A keyed drive wheel has to be held on its gearbox shaft, and this part closes the joint from outside. Datum: the floor of the recess in the hub's outer face.

- Hub: recess 50 mm across and 9 mm deep, with a 14 mm bore in its middle. A 5 mm wide keyway runs out to 9.3 mm from the axis and is open at the recess.
- Shaft: its end lies 1 mm below the recess floor, with an M5 thread in it.
- The wheel must be pressed against the shaft's shoulder, and the key must not work its way out.
- Side thrust on the wheel: 100 N.
- Nothing may stand out of the recess, as the wheel runs in an open arch of the body's side wall, its outer face nearly flush with the wall's outside.
- 3,000 a year.

Since the shaft ends 1 mm short of the recess floor, a flat disc bears on the hub alone, and one M5 screw in the shaft pulls the wheel home.

The disc is 22 mm across. Its edge, 11 mm from the axis, passes the keyway's 9.3 mm, so it shuts the key in as well. The ring that bears on the hub, from 14 to 22 mm, has over 200 mm², and 100 N of side thrust is nothing to it.

It is 4.5 mm thick, half the recess's depth. The countersink takes the screw's head flush and leaves 1.65 mm of straight hole under it, so nothing stands out of the robot's side.

A disc with one hole is a bar job: turned from aluminium, parted off and faced. The outer edge has a 0.5 mm chamfer.

CAD program (build123d, mm):

```python
"""Hub cap."""

from build123d import *

UPWARD = (Align.CENTER, Align.CENTER, Align.MIN)
CLEAR = {3: 3.4, 4: 4.5, 5: 5.5, 6: 6.6}  # ISO 273 medium
SINK = {4: 9, 5: 11.2}  # countersinks for ISO 10642
HUB_CAP_D = 22
HUB_CAP_T = 4.5
HUB_CAP_EDGE = 0.5


def turned(*profile):
    """A solid of revolution about Z through (radius, z) points."""
    with BuildPart() as part:
        with BuildSketch(Plane.XZ):
            Polygon(*profile, align=None)
        revolve(axis=Axis.Z)
    return part.part


def countersink(d, depth):
    """A countersunk clearance hole that goes down from z = 0."""
    return turned((0, -depth), (CLEAR[d] / 2, -depth), (CLEAR[d] / 2, (CLEAR[d] - SINK[d]) / 2), (SINK[d] / 2, 0), (0, 0))


with BuildPart() as cap:
    Cylinder(HUB_CAP_D / 2, HUB_CAP_T, align=UPWARD)
    chamfer(cap.edges().sort_by(Axis.Z)[-1], HUB_CAP_EDGE)
    with Locations((0, 0, HUB_CAP_T)):
        add(countersink(5, HUB_CAP_T), mode=Mode.SUBTRACT)

result = cap.part
```
